This cover protects a small quadcopter's electronics and shows the pilot where the nose points. Datum: the floor under the rotors' centre, z up, nose toward -y; sizes in mm.

- Rests on four arms at 45°, with rounded backs 5.1 wide at z 22.7, radius 18 in front, and 4.4 wide at z 22.4, radius 22 behind.
- Held by two sideways pegs, 1.2 in diameter, at y -2.5, z 20.7, from a shoulder at x ±13.5 to a tip at x ±15.
- Covers a board 22.6 x 30, centred, top at z 25.3; plugs on it reach z 26.9 within x ±10. Leads rise beside it at x ±12.3.
- Covers an antenna reaching y -23 at z 22.
- Clears four 50 mm propellers centred at x ±37.5, y ±37.5, blades at z 26.6.
- Top below z 40; mass 1 g at most.
- Stays on in a 1 m/s bump; comes off by hand.
- 100,000 a year.

One gram decides the process. Vacuum-formed polycarbonate film of 0.25 mm comes to an estimated 0.7 g; a moulded 0.6 mm shell of this shape would be 0.7 x 0.6 / 0.25 = 1.7 g. Polycarbonate also bends without cracking when the flanks are spread over the pegs.

The flanks lean 5° and the nose 10°, so the film lifts off its raised tool. A domed cockpit between two ridges stiffens the thin roof. The ridges start at a narrow nose and end as two fins, which shows the heading.

The trim line does the locating. Four notches, at z 22.75 in front and 22.4 behind, sit on the arms, while 1.25 mm holes take the 1.2 mm pegs. Pegs hold down and arms hold up, so the cover cannot rock. Between the notches the flanks hang lower, to reach the pegs. Inside corners of the trim are rounded to 1.25 mm, which suits a router and gives tears no sharp start. Hold in a bump is still to be tested.

The model, in FreeCAD:

```python
"""Canopy."""

import math
import FreeCAD as App
import Part
from FreeCAD import Vector

PEG_Y = -2.5
PEG_Z = 20.7
FILM, FORM_Z, FLANK_DRAFT = 0.25, 11, 5
HULL = [(-31.5, 17.2, 2.6, 4.0, 17.7, 1.0, 0.8), (-29.5, 19.8, 3.4, 4.9, 20.3, 1.2, 0.9), (-27, 22.2, 4.7, 6.5, 22.9, 1.3, 0.9), (-23, 24.6, 6.5, 8.7, 25.6, 1.3, 1.0),
        (-16, 27.0, 8.2, 11.0, 28.5, 1.0, 1.2), (-9, 28.2, 8.9, 11.8, 30.1, 0.7, 1.3), (-2, 28.9, 9.0, 12.0, 31.0, 0.7, 1.4), (6, 28.9, 8.7, 11.9, 31.1, 0.8, 1.4),
        (14, 27.9, 8.3, 11.8, 30.6, 0.9, 1.2), (20, 26.9, 8.1, 11.7, 30.0, 0.8, 1.0), (26, 25.8, 8.0, 11.3, 28.9, 0.7, 0.9)]
COCKPIT = [(-27, 2.4, 21.4), (-24, 4.3, 25.3), (-18, 6.1, 29.3), (-10, 6.8, 31.8), (-2, 6.9, 32.6), (6, 6.7, 31.9), (10.5, 6.2, 30.2), (13.5, 5.2, 27.2)]  # y, half width, crown
COCKPIT_DEPTH, HULL_ROUNDS = 5.5, (1.2, 1.1, 1.5, 6)  # radii at the floor, at both edges of a ridge and at the shoulder
NOSE_Y, NOSE_R, NOSE_DRAFT = -30.2, 22, 10  # the blunt front, at the foot of the form
PODS, POD_ROOT, POD_END = [(FORM_Z - 1, 18.7, -3), (26.6, 14.7, 10.2), (29, 11.6, 13)], 9.3, 25.5  # height, half width and front corner of the side pods
CANOPY_EDGE = [(NOSE_Y, 14.6), (-27.6, 14.6), (-26.2, 17.4), (-21, 19.4), (-16.8, 20.6), (-15.4, 22.75), (-9.9, 22.75), (-8.4, 17.8), (-2.5, 18.4), (2, 16.4),
               (11.4, 18.8), (12.8, 22.4), (19, 22.4), (22.4, 25.2), (24, 27.6), (24, 31)]
TAIL_GAP, TRIM_R, PEG_HOLE = [(5, 14.4), (7.6, 25)], 1.25, 1.25


def slope(degrees):
    return math.tan(math.radians(degrees))


def outline(points, radii, wall=0.0):
    """A closed counterclockwise wire in XY with a radius at each corner (0 keeps it sharp), moved inwards by wall."""
    points = [Vector(x, y, 0) for x, y in points]
    ways = [(points[(k + 1) % len(points)] - p).normalize() for k, p in enumerate(points)]
    corners = []
    for k, (point, radius) in enumerate(zip(points, radii)):
        a, b = ways[k - 1], ways[k]
        corner = point + Vector(-a.y - b.y, a.x + b.x, 0) * (wall / (1 + a.dot(b)))
        if radius:
            turn = math.atan2(a.x * b.y - a.y * b.x, a.dot(b))
            r = radius - math.copysign(wall, turn)
            reach = r * math.tan(abs(turn) / 2)
            middle = corner + (b - a).normalize() * (r / math.cos(turn / 2) - r)
            corners.append((corner - a * reach, middle, corner + b * reach))
        else:
            corners.append((corner,))
    edges = []
    for k, corner in enumerate(corners):
        if len(corner) == 3:
            edges.append(Part.Arc(*corner).toShape())
        edges.append(Part.LineSegment(corner[-1], corners[(k + 1) % len(corners)][0]).toShape())
    return Part.Wire(edges)


def oval(wide, high, y=0.0):
    """An ellipse that is drawn from its lowest point whichever way it is longer, so that a loft through such ovals has no twist."""
    points = [Vector(wide / 2 * math.sin(k * math.pi / 6), y - high / 2 * math.cos(k * math.pi / 6), 0) for k in range(12)]
    curve = Part.BSplineCurve()
    curve.interpolate(Points=points, PeriodicFlag=True, Parameters=[float(k) for k in range(13)])
    return Part.Wire([curve.toShape()])


def section_plane(rows, k, column, wall):
    """The plane of a canopy row; an inner row moves back a little where the roof climbs, so that the film stays even."""
    before, after = rows[max(k - 1, 0)], rows[min(k + 1, len(rows) - 1)]
    climb = math.atan2(after[column] - before[column], after[0] - before[0])
    return App.Placement(Vector(0, rows[k][0] + wall * math.tan(climb / 2), 0), App.Rotation(Vector(1, 0, 0), 90))


def before_nose(wall):
    """What lies ahead of the nose's slightly bowed front."""
    high = 20
    box = Part.makeBox(16, 10, high, Vector(-8, NOSE_Y - 5, FORM_Z))
    cone = Part.makeCone(NOSE_R - wall, NOSE_R - wall - high * slope(NOSE_DRAFT), high, Vector(0, NOSE_Y + NOSE_R, FORM_Z))
    return box.cut(cone)


def hull(wall):
    """The canopy's body with its two ridges; with wall, the room inside it."""
    sections = []
    radii = HULL_ROUNDS + (0,)
    for k, (_, floor, inner, outer, ridge, fall, shoulder) in enumerate(HULL):
        knee = ridge - fall - 3
        half = [(inner - 0.8 - 0.7 * (ridge - floor), floor), (inner - 0.2, ridge + 0.1), (outer, ridge - fall), (outer + shoulder, knee),
                (outer + shoulder + (knee - FORM_Z) * slope(FLANK_DRAFT), FORM_Z)]
        section = outline(half[::-1] + [(-x, z) for x, z in half], radii[::-1] + radii, wall)
        section.Placement = section_plane(HULL, k, 4, wall)
        sections.append(section)
    return Part.makeLoft(sections, True, False, False, 8).cut(before_nose(wall))


def cockpit(wall):
    sections = []
    for k, (_, half, crown) in enumerate(COCKPIT):
        section = oval(2 * (half - wall), 2 * (COCKPIT_DEPTH - wall), crown - COCKPIT_DEPTH)
        section.Placement = section_plane(COCKPIT, k, 2, wall)
        sections.append(section)
    return Part.makeLoft(sections, True, False, False, 8)


def pods(wall):
    """A pod on each flank, with a slanting scoop in front."""
    plans = []
    for z, half, front in PODS:
        out = half - POD_ROOT
        side = [(POD_ROOT, front - 1.1 * out), (half, front), (half - 0.1, 17), (half - 0.22 * out - 0.6, POD_END)]
        plan = outline(side + [(POD_ROOT, POD_END)], (0, 0.8, 8, 0, 0), wall)
        plan.translate(Vector(0, 0, z - wall / 2))
        plans.append(plan)
    pod = Part.makeLoft(plans, True, True)
    return Part.makeCompound([pod, pod.mirror(Vector(0, 0, 0), Vector(1, 0, 0))])


def canopy_form(wall=0.0):
    return hull(wall).fuse(cockpit(wall)).fuse(pods(wall))


def make_canopy():
    canopy = canopy_form().cut(canopy_form(FILM))

    side = outline(CANOPY_EDGE + [(CANOPY_EDGE[-1][0], 40), (NOSE_Y, 40)], [0] + [TRIM_R] * (len(CANOPY_EDGE) - 2) + [0, 0, 0])
    side.Placement = App.Placement(Vector(-25, 0, 0), App.Rotation(Vector(1, 1, 1), 120))  # XY to YZ
    canopy = canopy.common(Part.Face(side).extrude(Vector(50, 0, 0)))

    # holes for the pegs
    canopy = canopy.cut(Part.makeCylinder(PEG_HOLE / 2, 50, Vector(-25, PEG_Y, PEG_Z), Vector(1, 0, 0)))

    gap = outline(TAIL_GAP + [(-x, y) for x, y in TAIL_GAP[::-1]], (TRIM_R, 0, 0, TRIM_R))
    canopy = canopy.cut(Part.Face(gap).extrude(Vector(0, 0, 40)))
    return canopy.removeSplitter()


result = make_canopy()
Part.show(result)
```
